We need the elastic core of an inline tension sensor, reading up to 20 N and surviving 30 N. Take the front face of its outer ring as datum. In front, a plate 4 mm thick with a central bore 5.4 mm wide and 3.2 mm deep pulls on it, staying 0.2 mm clear of the ring. The plate's M2 cone-point screw enters from the side, 2.2 mm ahead of the datum, and the tendon's ferrule (1.8 mm across, 2 mm long) needs room inside the bore.

Behind, a cup with a bore 13.4 mm wide and 6.8 mm deep holds it by two M1.6 screws, 60° either side of the socket's direction and 2.1 mm behind the cup's front edge. It also carries a round foil bridge 10 mm across and a circuit board, 11.6 mm across and 0.8 mm thick, with a 7.4 mm wide socket tab. Yearly need: 20.

The core must turn 20 N into a strain that a foil bridge reads, so it is a ring, a thin diaphragm and a centre boss in one piece of aluminium 7075, with no joint between boss and rim. The diaphragm is 0.4 mm thick between a 5.6 mm boss and a 10.2 mm bore. A strip sum gives 20/(π × 5.6) × 1.15 × 6/0.4² = 49 MPa, on the safe side of the 43 MPa that plate theory gives, so 30 N does no harm. Its back is flat for the foil.

In front, a 5.37 mm stub, 3.4 mm long, sets the plate's 0.2 mm gap. It has a 2 mm hole for the ferrule and a dimple 2.1 mm ahead of the datum, 0.1 mm behind the screw, so that the cone draws the plate home.

Behind the 7.2 mm ring a 13.35 mm spigot centres the cup and takes its screws. Its end has a seat for the board and a 7.6 mm slot that clocks the tab. It is turned, and the groove round the stub is milled.

The part in build123d (millimetres):

```python
"""Spring body. A ring, a diaphragm and a centre boss: 20 N strain the diaphragm by about 0.05%, to 43 MPa. The gauge lies on its flat back."""

from math import cos, radians, sin
from build123d import *

sensor_d = 15.4
sensor_edge = 0.3
plate_t, sensor_gap, ring_len = 4, 0.2, 7.2
stub_d, stub_play, stub_edge = 5.4, 0.03, 0.2
dimple_d, dimple_draw = 1.6, 0.1  # the dimple lies so far behind the plate's screw, whose cone draws the plate home
boss_d, diaphragm_x, diaphragm_t, cavity_d = 5.6, 5.2, 0.4, 10.2
gauge_x = diaphragm_x + diaphragm_t
spigot_d, spigot_len, cup_screw_x, cup_screw_angles = 13.4, 4.8, 2.1, (-60, 60)
ferrule_hole_d = 2
ferrule_web = 0.8
stub_len, ferrule_room = plate_t + sensor_gap - ferrule_web, 2.6
dimple_x = dimple_draw - sensor_gap - plate_t / 2
board_t, sensor_board_d, board_play = 0.8, 11.6, 0.2
tab_w = 7.4
slot_w = tab_w + board_play
small_d = 1.6
flush_len = 2.5
fit = 0.05  # play of spigots and slides, taken off the inner piece
lead_in = 0.3


def half_section(*corners):
    """The half section of a round piece, from corners (x, diameter)."""
    with BuildSketch() as section:
        with BuildLine():
            Polyline(*[(x, d / 2) for x, d in corners], close=True)
        make_face()
    return section.sketch


def ring_section(x0, x1, bore, d):
    return half_section((x0, bore), (x1, bore), (x1, d), (x0, d))


def facing(point, way):
    """A plane on a surface, for a hole that goes in against way."""
    return Plane(point, z_dir=way)


def radial(angle):
    """The direction square to the tendon at that angle from +Y, the socket's direction."""
    return Vector(0, cos(radians(angle)), sin(radians(angle)))


end, stub = ring_len + spigot_len, stub_d - stub_play
with BuildPart() as body:
    revolve(ring_section(0, ring_len, 0, sensor_d), Axis.X)
    chamfer(body.edges().filter_by(GeomType.CIRCLE).group_by(SortBy.RADIUS)[-1], sensor_edge)
    revolve(half_section((ring_len, 0), (ring_len, spigot_d - fit), (end - lead_in, spigot_d - fit), (end, spigot_d - fit - 2 * lead_in), (end, 0)), Axis.X)
    revolve(ring_section(gauge_x, end, 0, cavity_d), Axis.X, mode=Mode.SUBTRACT)
    revolve(ring_section(0, diaphragm_x, boss_d, cavity_d), Axis.X, mode=Mode.SUBTRACT)
    # the stub that carries the plate, with room for the ferrule and a dimple for the screw
    revolve(half_section((0, 0), (0, stub), (stub_edge - stub_len, stub), (-stub_len, stub - 2 * stub_edge), (-stub_len, 0)), Axis.X)
    with Locations(facing((-stub_len, 0, 0), (-1, 0, 0))):
        Hole(ferrule_hole_d / 2, ferrule_room)
    with Locations(facing((dimple_x, stub / 2, 0), (0, 1, 0))):
        Cone(0, dimple_d / 2, dimple_d / 2, align=(Align.CENTER, Align.CENTER, Align.MAX), mode=Mode.SUBTRACT)
    # the board's seat, and the slot for its tab
    revolve(ring_section(end - board_t, end, 0, sensor_board_d + board_play), Axis.X, mode=Mode.SUBTRACT)
    with Locations((end, sensor_d / 2, 0)):
        Box(2 * board_t, sensor_d, slot_w, mode=Mode.SUBTRACT)
    with Locations(*[facing(Vector(ring_len + cup_screw_x, 0, 0) + radial(a) * spigot_d / 2, radial(a)) for a in cup_screw_angles]):
        Hole(small_d / 2, flush_len)

result = body.part
```
